In a rotating camera mount, two ball bearings sit apart in one bore. A nut on the shaft clamps both inner rings, and this part passes the clamping force between them.

- Datum: the inner face of the first bearing.
- Bearings: 17 mm bore; inner rings 21.2 outside, outer rings 21.8 inside. Their facing sides are to be 19.5 apart.
- A separate sleeve between the outer rings has a 27 mm bore and is 19.45 long. The nut's force must not reach the balls.
- Shaft: 16.98 mm. It is pushed through last, when this part lies loose and out of sight. Its nose is 12 mm thick, then a 0.5 mm chamfer leads from 16 to full size.
- Clamping force: 4 kN.
- The shaft turns at 5 rpm in clean air.
- 40 a year.

Two demands pull against each other. The ends must be small, to touch only the inner rings, but a slim sleeve would drop 3 mm off centre in its 27 mm surroundings, and the shaft would catch on its edge.

So I turn it with a belly. The ends are 21 mm outside, within the inner rings' 21.2. Between them the sleeve swells to 26 mm and can sink only 0.5 mm off the axis. The bore is 17.2 mm with 0.3 mm chamfers, so the shaft's 16 mm chamfered step still finds its way in and lifts the spacer to centre.

The length is 19.5 mm, 0.05 more than the outer sleeve, so the nut clamps the inner rings and leaves the outer ones free.

Each end face has 97 mm². At 4 kN that is 41 MPa, which aluminium carries easily. It is turned from tube and faced to length.

The part in build123d (millimetres):

```python
"""Spindle spacer. Between the inner rings; its belly keeps it near the axis until the spindle comes through."""

from build123d import *

TAIL_BEARINGS = (10.5, 37)
TAIL_BEARING_W = 7
SPACER_L = TAIL_BEARINGS[1] - TAIL_BEARINGS[0] - TAIL_BEARING_W


def outline(points, plane):
    """A closed sketch through (u, v) or (u, v, corner radius)."""
    with BuildSketch(plane) as sketch:
        Polygon(*[p[:2] for p in points], align=None)
        for u, v, *radius in points:
            if radius and radius[0]:
                fillet(sketch.vertices().sort_by_distance((u, v, 0))[0], radius[0])
    return sketch.sketch


def turn(profile, mode=Mode.ADD):
    """Revolves (radius, z) points about Z."""
    revolve(outline(profile, Plane.XZ), Axis.Z, mode=mode)


with BuildPart() as part:
    turn([(8.9, 0), (10.5, 0), (10.5, 1), (13, 3.5), (13, SPACER_L - 3.5), (10.5, SPACER_L - 1), (10.5, SPACER_L), (8.9, SPACER_L), (8.6, SPACER_L - 0.3), (8.6, 0.3)])

result = part.part
```
